This piece closes a stator slot after winding, so that no wire can reach the steel or slip out toward the rotor. It slides in lengthwise together with the coil.

Measured from the motor's axis, the tooth tips' inner faces lie at 40 mm radius and leave a 3 mm opening between them. The slot is already lined. Between the liner's legs it is 6.7 mm wide at 40 mm and 8.5 mm at 45 mm, opening evenly. The legs begin at 40.15 mm. The stack is 110 mm long, and the liner stands out 3 mm at each end.

Up to 145 °C, 560 V supply, resin impregnated afterwards. A motor takes 18, which is 54,000 a year.

A flat strip would close the opening but leave a direct path from wire to tooth at each edge. I make a U-shaped cap instead. Its back lies against the tooth tips, and its legs run outward inside the liner's legs to 45 mm radius. They lap by nearly 5 mm, and any leakage has to creep the whole length of that lap.

The wall is 0.5 mm, to bridge the 3 mm opening and to be pushed in lengthwise without buckling. The legs splay by 10° each side like the slot. The outer corners are rounded to 1 mm, so they don't catch on the liner.

The section is constant, so it is simply sawn from a U-shaped polyester profile, faced with aramid paper for the temperature. At 116 mm it is as long as the liner, and the insulation ends level at both ends.

The part in CadQuery (millimetres):

```python
"""Slot wedge. It shuts the slot and laps both legs of the liner. Origin: on the motor's axis, level with the wedge's front end; the wedge lies out on +X and runs along Z."""

from math import cos, radians, sin, tan
import cadquery as cq

SHEET = 0.5
SHEETS = 220
STACK = SHEET * SHEETS
STATOR_D = 132
SLOTS = 18
TOOTH = 6.4
SLOT_FRONT = 40
SLOT_CENTRE = 52
SLOT_PITCH = 360 / SLOTS
SLOT_R = SLOT_CENTRE * sin(radians(SLOT_PITCH / 2)) - TOOTH / 2
LINER_T, LINER_CUFF = 0.3, 3
WEDGE_T, WEDGE_R, WEDGE_LAP = 0.5, 0.5, 5           # a U-shaped cap, whose legs lap the liner's on the inside
STAGGER = 0.15                      # room round the liner for the sheets' offsets in the stack
LINER_L = STACK + 2 * LINER_CUFF


def slope(length, angle):
    return length * tan(radians(angle))


def slot_shape(inset, front):
    """A round-bottomed slot on +X between parallel teeth, made smaller by inset and cut off at x = front."""
    radius, flank = SLOT_R - inset, SLOT_PITCH / 2
    touch_x = SLOT_CENTRE - radius * sin(radians(flank))
    touch_y = radius * cos(radians(flank))
    mouth = touch_y - slope(touch_x - front, flank)
    return (
        cq.Workplane("XY")
        .moveTo(touch_x, -touch_y)
        .lineTo(front, -mouth)
        .lineTo(front, mouth)
        .lineTo(touch_x, touch_y)
        .threePointArc((SLOT_CENTRE + radius, 0), (touch_x, -touch_y))
        .close()
    )


def wedge_body(depth):
    """The slot within the wedge's outer face (depth 0) or its inner one (depth WEDGE_T)."""
    return (
        slot_shape(STAGGER + LINER_T + depth, SLOT_FRONT + depth)
        .extrude(LINER_L)
        .edges("|Z").edges("<X")
        .fillet(WEDGE_R + WEDGE_T - depth)
    )


result = (
    wedge_body(0)
    .cut(wedge_body(WEDGE_T))
    .intersect(
        cq.Workplane("XY").box(
            2 * (SLOT_FRONT + WEDGE_LAP), STATOR_D, LINER_L, centered=(True, True, False)
        )
    )
)
```
